The whole weight on a boat seat comes down the rod of a gas spring, and this plate catches it at the foot of the column. Heights are from the deck, on the column's axis.

1. The rod's shoulder is 19.5 mm up and rests on a 2 mm thick washer, 24 mm across. Below it an 8 mm stud reaches down to 7.7 mm.
2. Between that washer and the groove for the stud's clip there is 4.8 mm, which must also hold a 1.6 mm washer, 16 mm across.
3. The column's hub offers a flat underside 8.5 mm up, reaching to a radius of about 43 mm. It has three M5 threads, 120° apart, at 37.5 mm radius. Between them the hub is open to a radius of 37.9 mm.
4. The load is 1,500 N downwards.
5. Water that runs down inside the column must get out.
6. 10,000 a year.
7. At the lowest seat height the column's hollow post comes down to 11.5 mm. Inside it a radius of 24 mm is free.

The rod's washer rests 17.5 mm above the deck and the hub's face is at 8.5 mm, so the plate has to climb 9 mm between screws and centre. A pressed dish does that in one piece, and it also stiffens the plate. A flat disc of the same thickness would see about 3 × 1,500 / (2π × 2.5²) × (1.3 × ln(37.5/12) + 1) = 285 MPa, before the hole in its middle raises that.

I use S355 steel, which yields at 355 MPa, 2.5 mm thick. That fills the clip's space but for 0.7 mm of end play. I estimate 260 MPa in the dish, to be tested.

The disc is 86 mm across, with a flat crown 17 mm wide that seats the lower washer. The bends have a mean radius of 6.5 mm, gentle enough for the press. The dish ends 21 mm from the axis, so the post comes down around it and stays 3 mm above the flat rim. After pressing it is pierced: 8.5 mm for the stud, three 5.5 mm holes for the screws and a fourth, left empty, as a drain. The drain lies midway between two screws, where the inner 3 mm of it is open to the column. Black powder coat keeps the water off.

CAD program (CadQuery, mm):

```python
"""Support plate, upside down: z = 0 is the face against the hub, 8.5 mm above the deck, and z points down."""

from math import acos, cos, degrees, radians, sin, tan
import cadquery as cq

SCREW_R = 37.5
DISC_D, DISC_T, DISH_DEPTH, DISH_FLOOR, DISH_BEND, DISC_HOLE = 86, 2.5, 9, 8.5, 6.5, 5.5
GAS_STUD = 8


def polar(r, angle):
    return r * cos(radians(angle)), r * sin(radians(angle))


def lean(height, angle):
    return height * tan(radians(angle))


def outline(*corners):
    """A sketch through corners (x, y) or (x, y, radius)."""
    points = [c[:2] for c in corners]
    sketch = cq.Sketch().polygon([*points, points[0]])
    for x, y, *radius in corners:
        if radius:
            corner = cq.selectors.NearestToPointSelector((x, y, 0))
            sketch = sketch.reset().vertices(corner).fillet(radius[0])
    return sketch.reset()


def turned(*corners):
    """A body of revolution about z, from corners (r, z) or (r, z, radius)."""
    return cq.Workplane("XZ").placeSketch(outline(*corners)).revolve(360, (0, 0, 0), (0, 1, 0))


LUGS = (90, 210, 330)  # angles of the hub's threads, for the support plate's screws


def dish_face(z):
    """Corners (r, z, radius) of the support plate's face at z, from its centre outward."""
    slope = degrees(acos(1 - (DISH_DEPTH - 1) / (2 * DISH_BEND)))
    off = z - DISC_T / 2
    r0 = DISH_FLOOR + lean(DISH_BEND - off, slope / 2)
    return [(0, z - DISH_DEPTH), (r0, z - DISH_DEPTH, DISH_BEND - off), (r0 + DISH_DEPTH / tan(radians(slope)), z, DISH_BEND + off)]


DISC_HOLES = [polar(SCREW_R, a) for a in (*LUGS, 270)]  # three screws and a drain

disc = turned(*dish_face(0), (DISC_D / 2, 0), (DISC_D / 2, DISC_T), *reversed(dish_face(DISC_T)))
disc = disc.cut(
    cq.Workplane("XY").pushPoints(DISC_HOLES).circle(DISC_HOLE / 2).extrude(DISH_DEPTH + 1, both=True)
)
disc = disc.cut(
    cq.Workplane("XY").circle(GAS_STUD / 2 + 0.25).extrude(DISH_DEPTH + 1, both=True)
)

result = disc
```
